Fourteen magnets in a spinning quadcopter motor need a ring outside them to close their magnetic circuit and hold them at 14,221 rpm. Heights are taken from the arm below. The magnets stand from 6.5 to 21.5 mm, form a circle 34.24 mm across outside, weigh 0.84 g each and put about 1.2 T into the air gap. Above them the rotor's cap offers a spigot 34.35 mm across, from 21.5 to 24 mm, which must carry the ring and up to 0.67 N m. The motor's leads pass underneath, up to 3.9 mm high. Outside, the ring must stay within the arm's nose, about 27 mm from the axis. The rotor has to be balanced near its lower end. Make 40,000 a year.

Closing the circuit takes a magnetic material, so this is mild steel, turned and bored from tube in one chucking to keep the wall even.

The wall is 1.6 mm. I estimate about 1.7 T in it, near the knee of the steel, still to be tested. A thinner wall would push it past that, and a thicker one would only add spinning mass.

The bore is 34.3 mm, a press fit 0.05 mm tight on the spigot, and leaves 0.03 mm all round the magnets for adhesive. At full speed each magnet pushes outward with about 30 N, so it leans on the ring and does not pull on the bond.

The ring runs from 4.5 to 24 mm. It clears the leads by 0.6 mm, and the 2 mm skirt below the magnets takes balancing putty. Paint keeps the outside from rusting.

The model, in FreeCAD:

```python
"""Rotor flux ring. Its skirt below the magnets takes the balancing putty."""

import FreeCAD as App
import Part
from FreeCAD import Vector

BELL_D = 37.5
RING_BORE = 34.3
RING_Z = 4.5
RING_TOP = 24
LEAD_IN = 0.3


def section(points):
    """Half the section of a round piece, from points (radius, z)."""
    corners = [Vector(r, 0, z) for r, z in points]
    return Part.Face(Part.makePolygon(corners + corners[:1]))


def ring(bore, d, z0, z1):
    return section([
        (bore / 2, z0),
        (d / 2 - LEAD_IN, z0),
        (d / 2, z0 + LEAD_IN),
        (d / 2, z1),
        (bore / 2 + LEAD_IN, z1),
        (bore / 2, z1 - LEAD_IN),
    ])


profile = ring(RING_BORE, BELL_D, RING_Z, RING_TOP)
result = profile.revolve(Vector(0, 0, 0), Vector(0, 0, 1), 360)
Part.show(result)
```
